In our valve drive the pinion's teeth push each piston's rack outward. We need a pad that keeps the rack's aluminium back off the aluminium cylinder.

The cylinder's bore is 75 mm. The rack's back is round, 74.4 mm in diameter about the same axis, and about 27 mm wide. A groove 16 mm long, with a root diameter of 71 mm, runs right across it and is open at both sides. In the middle of the groove is a radial hole, 3 mm across and 2.5 mm deep.

The worst load comes when the springs push with 1,910 N on a disc stuck open. Moments about the piston's guide ring give (695 N × 56.4 mm + 1,910 N × 12 mm) / 42 mm = 1,480 N on the pad. Stroke 18.85 mm, life 500,000 cycles, greased, 0 to 50 °C. Two per drive, 12,000 a year.

Over its life the pad slides 2 × 18.85 mm × 500,000 = 19 km, so it is moulded in acetal, which wears little on a greased bore.

It is a curved strip that fits the groove, 20 mm wide and 15.8 mm long. The pressure is 1,480 N / (20 × 15.8 mm) = 4.7 MPa, which is low for acetal.

The strip is 1.9 mm thick. Its outside has a diameter of 74.8 mm, so it stands 0.2 mm above the rack's back and touches the bore first. That leaves 0.1 mm of play to the bore.

The groove's walls take the pad along with the stroke, but its sides are open, and the pad could creep round the rack. A peg on its inner face, 2.8 mm across and 2 mm long, drops into the hole and prevents that. The peg and the strip's sides lie along the mould's opening direction, so it needs no slides.

The model, in FreeCAD:

```python
"""Rack pad."""

import FreeCAD as App
import Part
from FreeCAD import Vector

CYLINDER_D = 75
RACK_L = 51
PAD_GROOVE = (71, -39, -23)
PAD_W = 20
PEG_D = 3
PEG_L = 2
BAND_PLAY = 0.2  # of the acetal rings and pads in their bores


def tube(inner, outer, z0, z1):
    base = Vector(0, 0, z0)
    return Part.makeCylinder(outer / 2, z1 - z0, base).cut(Part.makeCylinder(inner / 2, z1 - z0, base))


def middle(groove):
    return (groove[1] + groove[2]) / 2


root, z0, z1 = PAD_GROOVE
pad = tube(root, CYLINDER_D - BAND_PLAY, z0 + 0.1, z1 - 0.1)
pad = pad.common(Part.makeBox(CYLINDER_D, PAD_W, 4 * RACK_L, Vector(-CYLINDER_D, -PAD_W / 2, -2 * RACK_L)))
peg = Part.makeCylinder(
    PEG_D / 2 - 0.1, PEG_L + 0.5, Vector(PEG_L - root / 2, 0, middle(PAD_GROOVE)), Vector(-1, 0, 0)
)

result = pad.fuse(peg).removeSplitter()
Part.show(result)
```
